A lifting screw stands upright on a machined shelf, with its worm gearbox hanging underneath. This part joins the three; 40 a year.

Datum: the shelf's top face, on the screw's axis. The shelf has a slot 112 wide and four M10 threads at 70 × 150. The gearbox's upper face is 56.5 below the datum. It has a 70 spigot 2.5 high and four M8 threads, 12 deep, on an 85 circle at 45°.

The screw's journal is 30. Its collar stands on a 51206 thrust bearing, 52 × 16, which must sit level with this part's top. A cover of 110 diameter goes over the collar, with four M8 screws on the same 85 circle at 0° and 90°. Four 15 holes run right through the cover on that circle at 45°, over the gearbox's screws. Two half-round guards, 196 inside, are screwed on around the outside, with their middles at 0° and 180°. Each has two M6 screws, 55° to either side of its middle and 10 above the datum.

Loads: 22 kN down, 13 kN up through the cover, and 72 N m from the gearbox.

Everything here shares one axis, so the part is turned from S355 bar and then drilled.

A 110 body passes through the 112 slot down to the gearbox. A flange 196 across and 20 thick rests on the shelf and fits inside the guards, which take M6 screws in its rim.

The bearing sits in a 52.5 × 16 pocket in the top. Its floor carries 22 kN at under 20 MPa, straight into solid metal. The through bore is 32, clear of the 30 journal. Below, a 70.05 recess centres the gearbox on the same axis as the bearing.

The gearbox's screws are M8 × 80 and go in from above, through counterbored holes, so the gearbox can be bolted up before the cover goes on. On their 0.8 washers the heads end 1.5 above the top, inside the cover's 15 holes. Between them are four M8 threads, 22 deep, for the cover. Four 11 mm holes take the shelf's screws. Blackening protects the steel without building up on the fits.

The model, in build123d:

```python
"""Screw pedestal. z = 0 is its top; the gearbox hangs on its underside."""

from build123d import *

COUNTERBORE = {8: 15, 10: 18}  # DIN 974
LOCK_WASHER = {8: (8.4, 13, 0.8), 10: (10.5, 16, 1)}  # ribbed, form S, pressed flat
CLEAR = {4: 4.5, 6: 6.6, 8: 9, 10: 11, 12: 13.5, 16: 17.5, 20: 22}  # ISO 273, medium
SCREW_BEARING = (30, 52, 16, 8.731, 13, 0.6)
SHELF_Z = 173
SHELF_T = 25
SHELF_FACING = 3
GUARD_D = 200
GUARD_T = 2
GUARD_SCREW_ANGLES = (-55, 55)
GUARD_THREAD_L = 13
PEDESTAL_D, PEDESTAL_BORE, PEDESTAL_RECESS, PEDESTAL_FLANGE_T, PEDESTAL_BOLTS = 110, 32, 7, 20, (70, 150)
PEDESTAL_TOP_Z = SHELF_Z + SHELF_T - SHELF_FACING + PEDESTAL_FLANGE_T
GEAR_Z = 95
GEAR_SIDE = 43.5
GEAR_SPIGOT = 70
GEAR_PCD = 85
THRUST_COVER_THREAD_L = 22
GEAR_SCREW_L = 80
GEAR_SCREW_IN = 10
STANDING = (Align.CENTER, Align.CENTER, Align.MIN)
OUTWARD = Rot(0, 90, 0)


def polar(angle, r=0, z=0, v=0):
    """At radius r and height z, v to the side, with x pointing outward."""
    return Rot(0, 0, angle) * Pos(r, v, z)


def circle_of(count, r, z=0, start=0):
    return [polar(start + k * 360 / count, r, z) for k in range(count)]


def corners(size, z=0):
    return [Pos(i * size[0] / 2, j * size[1] / 2, z) for i in (-1, 1) for j in (-1, 1)]


def boss(d, z0, z1, *places, mode=Mode.ADD):
    with Locations(*[place * Pos(0, 0, z0) for place in places or [Location()]]):
        Cylinder(d / 2, z1 - z0, align=STANDING, mode=mode)


def bore(d, z0, z1, *places):
    boss(d, z0, z1, *places, mode=Mode.SUBTRACT)


def lead_in(size, *rims):
    """Chamfers round edges about z, each given as (diameter, height)."""
    rounds = edges().filter_by(GeomType.CIRCLE)
    chamfer([edge for edge in rounds for d, z in rims if abs(2 * edge.radius - d) + (edge.arc_center - Vector(0, 0, z)).length < 0.005], size)


GUARD_SCREWS = [polar(angle + half, z=-PEDESTAL_FLANGE_T / 2) * OUTWARD for half in (0, 180) for angle in GUARD_SCREW_ANGLES]
PEDESTAL_FOOT = GEAR_Z + GEAR_SIDE - PEDESTAL_TOP_Z
GEAR_SCREW_SEAT = PEDESTAL_FOOT + GEAR_SCREW_L - GEAR_SCREW_IN - LOCK_WASHER[8][2]
THRUST_COVER_SCREWS = circle_of(4, GEAR_PCD / 2)

seat, register = SCREW_BEARING[1] + 0.5, GEAR_SPIGOT + 0.05
with BuildPart() as part:
    boss(GUARD_D - 2 * GUARD_T, -PEDESTAL_FLANGE_T, 0)
    boss(PEDESTAL_D, PEDESTAL_FOOT, 0)
    bore(PEDESTAL_BORE, PEDESTAL_FOOT, 0)
    bore(seat, -SCREW_BEARING[2], 0)
    bore(register, PEDESTAL_FOOT, PEDESTAL_FOOT + PEDESTAL_RECESS)  # worm box 050 side face
    lead_in(0.5, (seat, 0), (register, PEDESTAL_FOOT), (PEDESTAL_D, PEDESTAL_FOOT))
    bore(CLEAR[8], PEDESTAL_FOOT, 0, *circle_of(4, GEAR_PCD / 2, start=45))
    bore(COUNTERBORE[8], GEAR_SCREW_SEAT, 0, *circle_of(4, GEAR_PCD / 2, start=45))
    bore(CLEAR[10], -PEDESTAL_FLANGE_T, 0, *corners(PEDESTAL_BOLTS))
    bore(8, -THRUST_COVER_THREAD_L, 0, *THRUST_COVER_SCREWS)
    bore(6, GUARD_D / 2 - GUARD_T - GUARD_THREAD_L, GUARD_D / 2, *GUARD_SCREWS)

result = part.part
```
